Rear half of an electric cylinder's belt housing. The cylinder also hangs on it, so it is structure as well as guard. Datum: the screw's axis, at the joint with the motor plate; y up, z to the rear.

- Motor plate: 100 wide, y = -47 to 141. M6 threads at x = ±41, y = -37, 47 and 131. Two 5 mm dowels at x = ±41, y = 0 stand 5.5 proud.
- Belt drive: reaches z = 24; 47 across around the screw, 48 across around the motor at y = 97.5, which shifts 4 down and 1.5 up.
- A 75 mm square block pushes on the plate's other side, centred on the screw.
- Customer's bracket, behind: 45 mm spigot, 4 high, and four M10 screws on an 82 x 45 grid, all about the screw's axis.
- Thrust 3,790 N peak, both ways. Low mass matters.
- 500 a year.

Thrust has to cross a box that is hollow for the belt. The pocket is therefore only 62 wide: the 75 mm block overlaps its side walls by 6.5 mm each side, and a push runs straight down them to the bracket.

The cover is 34 thick with a 26 deep pocket, 2 mm clear of the drive. That leaves an 8 mm floor, and 3 mm under the 5 mm deep centring recess. The M10 threads are 20 deep and sit in the solid walls beside the pocket.

Higher up, where no bracket screws are, the pocket widens to 76 to save mass. It stays inside the line of the dowels, so if the cover is offered up upside down, they meet solid metal and stop it.

Six M6 heads sink 9 mm, clear of the bracket. I mill the cover from 6061-T6 plate in two set-ups, as 500 a year wouldn't repay a casting tool, and black anodise it.

CAD program (CadQuery, mm):

```python
"""Belt cover."""

import cadquery as cq

AXIS_HEIGHT = 47  # screw and rod, above the housing's foot
LEAD_IN = 0.5  # chamfer on bores, pilots and shaft ends
TAP_DRILL = {4: 3.3, 5: 4.2, 6: 5, 8: 6.8, 10: 8.5}
CLEAR = {4: 4.5, 5: 5.5, 6: 6.6, 8: 9}
COUNTERBORE = {6: 11, 8: 14}
CHIP_ROOM = 4  # blind tapped holes are drilled this much deeper than their thread
DOWEL_D = 5
DOWEL_SEAT = 6.5
DOWEL_FREE = 5.03
HOUSING_W, HOUSING_H, HOUSING_EDGE = 100, 188, 0.5
COVER_T = 34
HOLE_SPAN, COVER_SCREW_PITCH = 82, 84
COVER_SCREW, COVER_SCREW_SINK, MOUNT_PITCH = 6, 9, 45
MOUNT_THREAD = 10
MOUNT_DEPTH = 20
RECESS_D, RECESS_DEPTH = 45, 5  # centres the bracket that the cylinder is bolted to
POCKET_W, POCKET_FROM, POCKET_TO, POCKET_DEPTH, POCKET_R = 62, -31, 131, 26, 12
BAY_W, BAY_H = 76, 62  # lightens the cover; narrower than the dowels, which stop it if it is upside down
HOUSING_MIDDLE = HOUSING_H / 2 - AXIS_HEIGHT
BAY_AT = HOUSING_MIDDLE + COVER_SCREW_PITCH / 2


def grid(width, height, middle=0):
    return [(i * width / 2, middle + j * height / 2) for i, j in ((1, 1), (-1, 1), (-1, -1), (1, -1))]


MOUNT_HOLES = grid(HOLE_SPAN, MOUNT_PITCH)
COVER_HOLES = [(side * HOLE_SPAN / 2, HOUSING_MIDDLE + side * k * COVER_SCREW_PITCH) for side in (1, -1) for k in (-1, 0, 1)]
COVER_DOWELS = [(-HOLE_SPAN / 2, 0), (HOLE_SPAN / 2, 0)]


def drilled(d, depth, drill, drill_depth):
    """A blind hole down from the origin, bored to d above the drill's own diameter and point."""
    return (
        cq.Workplane("XZ")
        .polyline([
            (0, 0),
            (d / 2, 0),
            (d / 2, -depth),
            (drill / 2, -depth),
            (drill / 2, -drill_depth),
            (0, -drill_depth - 0.3 * drill),
        ])
        .close()
        .revolve(360, (0, 0), (0, 1))
        .val()
    )


def tapped(d, depth):
    return drilled(d, depth, TAP_DRILL[d], depth + CHIP_ROOM)


def dowel_seat(d):
    return drilled(d, DOWEL_SEAT, DOWEL_D - 0.2, DOWEL_SEAT + 1)


def pocket(width, height, middle):
    return (
        cq.Workplane(origin=(0, middle, 0))
        .rect(width, height)
        .extrude(POCKET_DEPTH)
        .edges("|Z")
        .fillet(POCKET_R)
    )


mount_hole = tapped(MOUNT_THREAD, MOUNT_DEPTH)
dowel_hole = dowel_seat(DOWEL_FREE)
pockets = pocket(POCKET_W, POCKET_TO - POCKET_FROM, (POCKET_FROM + POCKET_TO) / 2).union(pocket(BAY_W, BAY_H, BAY_AT))

cover = (
    cq.Workplane(origin=(0, HOUSING_MIDDLE, 0))
    .rect(HOUSING_W, HOUSING_H)
    .extrude(COVER_T)
    .edges("|Z")
    .chamfer(HOUSING_EDGE)
    .faces(">Z")
    .edges()
    .chamfer(HOUSING_EDGE)
    .cut(pockets)
)
cover = (
    cover.faces(">Z")
    .workplane(origin=(0, 0, 0))
    .circle(RECESS_D / 2)
    .cutBlind(-RECESS_DEPTH)
    .faces(">Z")
    .edges("%CIRCLE")
    .chamfer(LEAD_IN)
)
cover = (
    cover.faces(">Z")
    .workplane(origin=(0, 0, 0))
    .pushPoints(COVER_HOLES)
    .cboreHole(CLEAR[COVER_SCREW], COUNTERBORE[COVER_SCREW], COVER_SCREW_SINK)
)
cover = (
    cover.faces(">Z")
    .workplane(origin=(0, 0, 0))
    .pushPoints(MOUNT_HOLES)
    .cutEach(lambda loc: mount_hole.moved(loc), useLocalCoords=True)
)
cover = (
    cover.faces("<Z")
    .workplane(origin=(0, 0, 0))
    .pushPoints(COVER_DOWELS)
    .cutEach(lambda loc: dowel_hole.moved(loc), useLocalCoords=True)
)

result = cover
```
